A colour sensor looks down at a floor 14 to 16 mm away through this window, which passes light from a ring of lamps and back to a receiver in the middle. Measured inward from the sensor's outer face, the window opening is 13.0 mm across in a wall 1.3 mm thick, and the circuit board lies at 7.9 mm; a soft light-shielding tube, 5 mm outside, 3.2 mm inside and 6.7 mm long, stands on the board round the receiver, and has to be centred and squeezed by about 0.3 mm. Two screw bosses leave a radius of 7.6 mm free round the opening, nothing may stand out of the face, and 150,000 are needed a year for indoor use.

Clear polycarbonate passes the light and withstands handling, and moulding gives the window and its locating features in one shot. The window is a flat plate 1.5 mm thick and 12.8 mm across, so it drops into the opening with 0.1 mm of play all round and ends flush with the outer face.

A flange 14.6 mm across rests on the inside of the wall, so the lens cannot fall out, and it still clears the screw bosses by 0.3 mm. At 1.5 mm from the face, the plate's back leaves 6.4 mm for the 6.7 mm tube. The squeezed tube therefore holds the lens in place without glue.

A peg, 3.2 mm across and 1 mm high, enters the tube's bore and centres it. The mould parts under the flange, which keeps the parting line off the viewing face.

The part in CadQuery (millimetres):

```python
"""Lens. Z runs along its axis into the sensor, whose outer face lies at z = -19.9."""

import math
import cadquery as cq

M = 8  # hole pitch of the construction kit that the sensor fits
PLAY = 0.1  # all round the lens in its opening; the sensor's face also stands this far inside the kit's grid
DRAFT = 0.6
SENSOR_FACE = PLAY - 2.5 * M
SENSOR_WALL = 1.3
LENS_D = 13
BAFFLE_BORE = 3.2


def lean(depth):
    """What the draft takes over that depth."""
    return depth * math.tan(math.radians(DRAFT))


LENS_BACK = SENSOR_FACE + SENSOR_WALL + 0.2

floor, r = SENSOR_FACE + SENSOR_WALL, LENS_D / 2 - PLAY
lens = (
    cq.Workplane("XZ")
    .polyline([
        (0, SENSOR_FACE), (r - 0.3, SENSOR_FACE), (r - lean(1), SENSOR_FACE + 0.3), (r, floor), (r + 0.9, floor), (r + 0.8, floor + 1),
        (r - 1.2, floor + 1), (r - 1.5, LENS_BACK),
        (BAFFLE_BORE / 2, LENS_BACK), (BAFFLE_BORE / 2 - lean(1), LENS_BACK + 1), (0, LENS_BACK + 1),
    ])
    .close()
    .revolve(360, (0, 0), (0, 1))
)

result = lens
```
